A mobile robot's rear casters each hang beside a rocking beam. This part joins one caster to its beam. The datum is the caster's swivel axis at the top of its mounting plate, with x toward the beam and z up.

- Caster, below z = 0: plate 60 × 60 mm, 3 thick, four 6.6 mm holes on a 44 mm square.
- Beam: upright face at x = 41, from z = 3 to 41, with two M8 threads at y = ±20, z = 27.
- Load: 650 N upward from the wheel, whose contact point swivels 30 mm off the axis in any direction.
- Room: nothing higher than z = 45.
- The caster must be replaceable from below.
- Dry indoor floors.
- 240 a year.

The two mounting faces are square to each other, so one folded angle joins them without a weld. I cut it from 6 mm S235, fold it, then drill and tap it, and zinc plate it.

The load is worst with the wheel swung away from the beam. At the M8 holes the upright leg is 70 − 18 = 52 mm wide: 650 N × 68 mm / (52 × 6² / 6) = 142 MPa, against a yield of 235.

The caster's four holes are tapped M6 in the plate. Its screws go in from below, and 6 mm of thread is one diameter. The inside bend radius is 8 mm, so the bend starts at x = 27, 2 mm clear of the nearest threads. The upright leg ends at z = 40, which keeps 8.5 mm of steel over the M8 holes to bear on the beam.

CAD program (CadQuery, mm):

```python
"""Caster arm."""

import cadquery as cq

CASTER_HOLES = 44
CASTER_REACH = 41
ARM_T, ARM_BEND, ARM_W, ARM_BOLT_Z, ARM_BOLTS = 6, 8, 70, 27, 40
CLEAR = {2.5: 2.9, 3: 3.4, 4: 4.5, 5: 5.5, 6: 6.6, 8: 9, 10: 11, 12: 13}


def make_caster_arm():
    """An angle with the caster's axis at its origin and the side rocker at +x."""
    top = ARM_BOLT_Z + 13
    bend = ARM_BEND + ARM_T
    return (
        cq.Workplane("XZ")
        .moveTo(-31, 0)
        .lineTo(CASTER_REACH - bend, 0)
        .tangentArcPoint((CASTER_REACH, bend), relative=False)
        .lineTo(CASTER_REACH, top)
        .lineTo(CASTER_REACH - ARM_T, top)
        .lineTo(CASTER_REACH - ARM_T, bend)
        .tangentArcPoint((CASTER_REACH - bend, ARM_T), relative=False)
        .lineTo(-31, ARM_T)
        .close()
        .extrude(ARM_W / 2, both=True)
        .copyWorkplane(cq.Workplane("XY", origin=(0, 0, ARM_T)))
        .rarray(CASTER_HOLES, CASTER_HOLES, 2, 2)
        .hole(6, ARM_T)
        .copyWorkplane(cq.Workplane("YZ", origin=(CASTER_REACH, 0, 0)))
        .pushPoints([(s * ARM_BOLTS / 2, ARM_BOLT_Z) for s in (1, -1)])
        .hole(CLEAR[8], ARM_T)
    )


result = make_caster_arm()
```
